Please draw the bulkhead at mid-fuselage that carries the aft end of an equipment shelf. Heights are z from the ground, widths from the centreline.

The shells' inside runs from the belly (z 179, ±106) to the chine (z 210, ±133), then leans in to ±96 at the deck, z 372. Seam tape covers 10 mm either side of the chine, and a 1 mm rail lies on the belly.

The shelf, 170 wide and 4 thick, passes aft through the bulkhead with its underside at z 245. Two ribs 14 deep hang under its edges and butt on the bulkhead's front face. Two 10 mm tubes run through at ±114, z 234. An airspeed sensor 30 wide and 16 high is stuck on at z 354 to 370. Cables and air hoses pass above the shelf.

The shelf brings 40 N down in a 3.8 g pull-out. We build 60 a year.

The piece is a flat ring glued on its edge, so 4 mm plywood cut by laser suits it: light, stiff and easy to bond. Varnish seals it except on the glued faces.

The outline follows the shells with 0.1 mm for glue and cuts across the chine, so the seam tape runs past.

Two windows leave a bar from z 231 to 245. The shelf rests on it, and the 14 mm ribs land on its face. With 20 N at each rib, 21 mm from the window's side, the bar sees 420 / 129 = 3.3 MPa.

The windows are 208 mm wide at the bar, which leaves 8 mm of wood between each 10.2 mm tube hole and the lower window's rounded corner. The top rim is 15 mm deep and backs the upper 13 mm of the airspeed sensor; its lowest 3 mm hang over the window. Window corners have a radius of 8 mm.

The model, in CadQuery:

```python
"""Frame 3, the bulkhead, drawn flat: x is the width from the centreline, y the height from the ground, and z runs aft from the front face."""

import math
import cadquery as cq

LEFT = -1
RIGHT = 1
BOND = 0.1  # bond line on every glued face
LENGTH = 1843
SHELL = 1.2
CHINE_Y, CHINE_Z, LEAN = 135, 209, 13  # the upper sides lean in from the chine
NOSE_Y, SHOULDER_X = 109, 238
CREASE = ((1256, 220), (1038, 374))  # x and z of the slanted crease, behind which the sides lean further in
TAIL_Y = (139, 28)  # half widths of the tail at HULL_LOW and HULL_HIGH
HULL_LOW, HULL_HIGH, RUN_OUT = 180, 400, 15
DECK_Z = 374
CROWN = [(0, 247.5), (45, 265), (111, 287), (177, 304), (244, 317), (310, 328), (380, 338), (460, 348), (620, 365), (780, DECK_Z)]
DECK_BREAK_X, DECK_END = 1420, (1765, 362)  # the transom falls from DECK_END to the tail edge
PARTING = [(0, 246), (SHOULDER_X, 222), (290, CHINE_Z), (520, CHINE_Z), (1413, 222), (1500, 202), (LENGTH, 193)]
CHINE_LIP = 3
SKIRT_Z = 258
SKIRT_DRAFT = 3
BELLY_Z = [(0, 242), (44, 211.5), (536, 178), (1335, 178), (LENGTH, 189)]
BELLY_Y = [(0, 105), (44, 90), (SHOULDER_X, 102), (536, 107), (LENGTH, 107)]
RAIL = 1
TAPE_W = 10
HATCH = [(78, 90), (266, 90), (390, 82)]  # x and half width of the clear opening over the battery and the front saddle
PLY, FRAME_RIM = 4, 15
FRAME_X = [262, 415, 770, 1100, 1437, 1590]
SHELF_Z = 245
SHELF_BAR = 14
SILL_Z = 198
LONGERON_D, LONGERON_Y, LONGERON_Z = 10, 114, 234


def along(table, x, column=1):
    """Straight interpolation in a table of rows that start with their place."""
    a, b = next(((a, b) for a, b in zip(table, table[1:]) if x <= b[0]), table[-2:])
    return a[column] + (b[column] - a[column]) * (x - a[0]) / (b[0] - a[0])


def tan(degrees):
    return math.tan(math.radians(degrees))


def shifted(points, by):
    """An open chain of points, moved to its right by so much."""
    ways = [(cq.Vector(b) - cq.Vector(a)).normalized() for a, b in zip(points, points[1:])]
    normals = [cq.Vector(w.y, -w.x) for w in ways]
    moves = [(a + b) * (by / (1 + a.dot(b))) for a, b in zip(normals[:1] + normals, normals + normals[-1:])]
    return [(p[0] + m.x, p[1] + m.y) for p, m in zip(points, moves)]


def side_stations():
    """The edges of the upper sides: (x, y) at HULL_LOW and at HULL_HIGH."""
    heights = (HULL_LOW, HULL_HIGH)
    width = [CHINE_Y - (z - CHINE_Z) * tan(LEAN) for z in heights]
    narrower = (CHINE_Y - (PARTING[0][1] - CHINE_Z) * tan(LEAN) - NOSE_Y) * (SHOULDER_X + 2 * RUN_OUT) / SHOULDER_X
    crease = [along([(z, x) for x, z in CREASE], z) for z in heights]
    return [[(-2 * RUN_OUT, y - narrower) for y in width], [(SHOULDER_X, y) for y in width], list(zip(crease, width)), [(LENGTH + 2 * RUN_OUT, y) for y in TAIL_Y]]


def inset_stations(inset):
    return [[(x, y - inset * math.hypot(1, (low[1] - high[1]) / (HULL_HIGH - HULL_LOW))) for x, y in (low, high)] for low, high in side_stations()]


def side_y(x, z, inset=0):
    f = (z - HULL_LOW) / (HULL_HIGH - HULL_LOW)
    return along([(a[0] + (b[0] - a[0]) * f, a[1] + (b[1] - a[1]) * f) for a, b in inset_stations(inset)], x)


def deck_line(inset):
    """The top of the fuselage seen from the side, run out past nose and tail: the crown's points, then the straight ones."""
    tail = [(z, x) for x, z in (PARTING[-1], DECK_END)]
    straight = shifted([CROWN[-1], (DECK_BREAK_X, DECK_Z), DECK_END, (along(tail, HULL_LOW), HULL_LOW)], inset)
    return shifted([(-RUN_OUT, along(CROWN, -RUN_OUT)), *CROWN], inset)[:-1] + straight[:1], straight[1:]


def deck_z(x, inset=0):
    crown, straight = deck_line(inset)
    return along(crown + straight, x)


def lower_section(x, inset):
    """Half the lower hull's section as (y, z), from the keel to the top of the skirt."""
    z, rim = along(BELLY_Z, x), along(PARTING, x)
    chine = side_y(x, rim)
    points = shifted([(0, z), (along(BELLY_Y, x), z), (chine, rim - CHINE_LIP), (chine + (SKIRT_Z - rim + CHINE_LIP) * tan(SKIRT_DRAFT), SKIRT_Z)], -inset)
    return points[:3] + [(points[3][0], SKIRT_Z)]


def bilge_point(x, back):
    """(y, z) on the lower shell's glue line, so far from the chine."""
    _, edge, chine, _ = lower_section(x, SHELL + BOND)
    return (cq.Vector(chine) + (cq.Vector(edge) - cq.Vector(chine)).normalized() * back).toTuple()[:2]


def frame_outline(x):
    """Half a frame's outline as (y, z), from the keel to the deck. It cuts across the chine, where the seam's tape passes."""
    gap, faces = SHELL + BOND, (x, x + PLY)
    sill = max(along(BELLY_Z, f) for f in faces) + SHELL + RAIL + 2 * BOND
    top = min(deck_z(f, gap) for f in faces) - (5 if HATCH[0][0] < x < HATCH[-1][0] else 0)
    narrow = max(faces, key=lambda f: lower_section(f, gap)[2][1])
    _, edge, chine, _ = lower_section(narrow, gap)
    side = lambda z: min(side_y(f, z, gap) for f in faces)
    rim = max(along(PARTING, f) for f in faces) + TAPE_W + 3
    return [(along([edge[::-1], chine[::-1]], sill), sill), bilge_point(narrow, TAPE_W + 3), (side(rim), rim), (side(top - 6), top - 6), (side(top) - 6, top)]


x = FRAME_X[2]

half = frame_outline(x)
windows = [(SILL_Z, SHELF_Z - SHELF_BAR), (SHELF_Z - BOND, half[-1][1] - FRAME_RIM)]
inner = lambda z: min(along([p[::-1] for p in half[2:4]], z), along([p[::-1] for p in half[:2]], z) + 8) - FRAME_RIM

piece = (
    cq.Workplane("XY")
    .polyline(half + [(-y, z) for y, z in half[::-1]])
    .close()
    .pushPoints([(side * LONGERON_Y, LONGERON_Z) for side in (LEFT, RIGHT)])
    .circle(LONGERON_D / 2 + BOND)
    .extrude(PLY)
)
for low, high in windows:
    wide = min(inner(low), LONGERON_Y - LONGERON_D)
    wide_high = min(wide, inner(high))
    window = (
        cq.Workplane("XY")
        .polyline([(wide, low), (wide_high, high), (-wide_high, high), (-wide, low)])
        .close()
        .extrude(PLY)
        .edges("|Z")
        .fillet(8)
    )
    piece = piece.cut(window)

result = piece
```
